- Holds an M10 jack bolt that pushes a neighbouring piece sideways during setting. One design serves two places.
- Datum: the flat steel face that the lug hangs from.
- Place 1, four per robot track: the bolt pushes a block that reaches from the datum to 30 mm below it. The block's side is 7 mm from the lug.
- Place 2, one per track: the bolt pushes a gearbox whose round body begins 11 mm below the datum, under a wider flange. The body is 32 mm from the lug. The flange sits in a round recess in the datum face, 182 mm across and 2 mm deep, whose edge comes within 1 mm of the lug's near side.
- Largest thrust: 1.5 kN, from the gearbox's pinion at peak drive.
- Indoors, painted surroundings.
- 1,500 a year.

The two places fix the bolt's height. It must pass below the gearbox flange at 11 mm and still meet the block, which ends at 30 mm, so I put the thread 20 mm down.

The lug is a 50 × 50 mm piece laser-cut from 12 mm S235 plate, tapped M10 right through and welded along its top edge. At 1.5 kN the root bends with 1,500 N × 20 mm / (50 × 12² / 6) = 25 MPa. At the gearbox the recess leaves no room for a fillet on the lug's near side, so in both places the weld, 4 mm in the throat, runs along the far side and across both ends. The end beads are too short to count alone, so the bead must run unbroken round both corners. Its three sides together have their centroid 1.9 mm from the far side and a section modulus of 3,490 mm⁴ / 10.1 mm = 346 mm³ at the near side. They carry the bending at 1,500 N × 20 mm / 346 mm³ = 87 MPa. With a load factor of 1.5 that is 130 MPa, against about 208 MPa allowed for a fillet in S235. Twelve millimetres also gives the M10 more than its own diameter of thread. The two free corners are rounded to 10 mm. The lug is painted together with the plate it is welded to.

CAD program (build123d, mm):

```python
"""Jack lug."""

import math
from typing import NamedTuple
from build123d import *

PITCH = {3: 0.5, 4: 0.7, 5: 0.8, 6: 1, 8: 1.25, 10: 1.5, 12: 1.75, 16: 2, 20: 2.5}  # ISO 261 coarse threads


class Holes(NamedTuple):
    """Like holes in the face that looks along way and lies at level. Points are (y, z), (x, z) or (x, y)."""
    way: str
    level: float
    points: list
    d: float
    depth: float
    kind: str = "drill"  # drill, tap or ream
    through: bool = True
    head: tuple = None  # counterbore: diameter, depth
    pitch: float = None
    point: float = 140


def tapped(way, level, points, screw, depth, through=False, pitch=None):
    return Holes(way, level, points, screw, depth, "tap", through, pitch=pitch or PITCH[screw])


ORIGIN = (0, 0)
JACK_LUG, JACK_LUG_AT = (50, 12, 50), -38
JACK_TAP = tapped("-Y", JACK_LUG_AT - JACK_LUG[1] / 2, [(0, -20)], 10, JACK_LUG[1], True)


def spot(way, level, point=ORIGIN):
    """The point of the face that looks along way, in space."""
    place = list(point)
    place.insert("XYZ".index(way[1]), level)
    return Vector(*place)


def toward(way):
    return spot(way, 1 if way[0] == "+" else -1)


def face_plane(way, level, point=ORIGIN):
    if isinstance(way, Plane):
        return Plane(way.from_local_coords((*point, level)), way.x_dir, way.z_dir)
    return Plane(spot(way, level, point), (0, 1, 0) if way[1] == "X" else (1, 0, 0), toward(way))


def chamfered(points):
    """A closed row of corners with each chamfered one replaced by its two ends."""
    out = []
    for before, p, after in zip([points[-1], *points], points, [*points[1:], points[0]]):
        cut = len(p) > 2 and p[2] < 0
        out += [tuple(p[i] - (q[i] - p[i]) * p[2] / math.dist(p[:2], q[:2]) for i in (0, 1)) for q in (before, after)] if cut else [p]
    return out


def outline(points, plane=Plane.XY):
    """A sketch through corners (u, v), (u, v, radius) or (u, v, -chamfer)."""
    points = chamfered(points)
    if sum(a[0] * b[1] - b[0] * a[1] for a, b in zip(points, [*points[1:], points[0]])) < 0:
        points = points[::-1]
    with BuildSketch(plane) as sketch:
        Polygon(*[p[:2] for p in points], align=None)
        for corner in (p for p in points if len(p) > 2):
            fillet(sketch.vertices().sort_by_distance((*corner[:2], 0))[0], corner[2])
    return sketch.sketch


def turned(outside, inside=None, plane=Plane.XY, mode=Mode.ADD):
    """Revolves about the plane's normal. Both profiles are (diameter, level) or (diameter, level, radius), from the same end."""
    inside = inside or [(0, outside[0][1]), (0, outside[-1][1])]
    half = outline([(p[0] / 2, *p[1:]) for p in [*outside, *inside[::-1]]], Plane(plane.origin, plane.x_dir, -plane.y_dir))
    revolve(half, Axis(plane.origin, plane.z_dir), mode=mode)


def pad(way, level, centre, width, height, thickness, radius=0, taper=0, mode=Mode.ADD):
    """A rectangle on a face, extruded out of it, or into it if the thickness is negative."""
    with BuildSketch(face_plane(way, level, centre)) as sketch:
        RectangleRounded(width, height, radius) if radius else Rectangle(width, height)
    extrude(sketch.sketch, thickness, taper=taper, mode=mode)


def drill_size(holes):
    """Diameter of the drill, and the depth that its full diameter reaches."""
    if holes.kind == "tap":
        return round(round((holes.d - holes.pitch) * 20) / 20, 2), holes.depth + (0 if holes.through else 2 * holes.pitch)
    if holes.kind == "ream":
        return round(holes.d, 1) - 0.25, holes.depth + (0 if holes.through else 1)
    return holes.d, holes.depth


def drill(*patterns):
    """Cuts hole patterns, with their counterbores and drill points."""
    for holes in patterns:
        core, deep = drill_size(holes)
        profile = [(holes.head[0], 0), (holes.head[0], -holes.head[1]), (holes.d, -holes.head[1])] if holes.head else [(holes.d, 0)]
        profile.append((holes.d, -holes.depth))
        if deep > holes.depth:
            profile += [(core, -holes.depth), (core, -deep)]
        with BuildPart(mode=Mode.PRIVATE) as tool:
            turned(profile, [(0, 0), (0, -deep - (0 if holes.through else core / 2 * math.tan(math.radians(90 - holes.point / 2))))])
        with Locations(*[face_plane(holes.way, holes.level, p) for p in holes.points]):
            add(tool.part, mode=Mode.SUBTRACT)


with BuildPart() as lug:
    pad("-Z", 0, (0, JACK_LUG_AT), *JACK_LUG)
    fillet(lug.edges().filter_by(Axis.Y).group_by(Axis.Z)[0], 10)
    drill(JACK_TAP)

result = lug.part
```
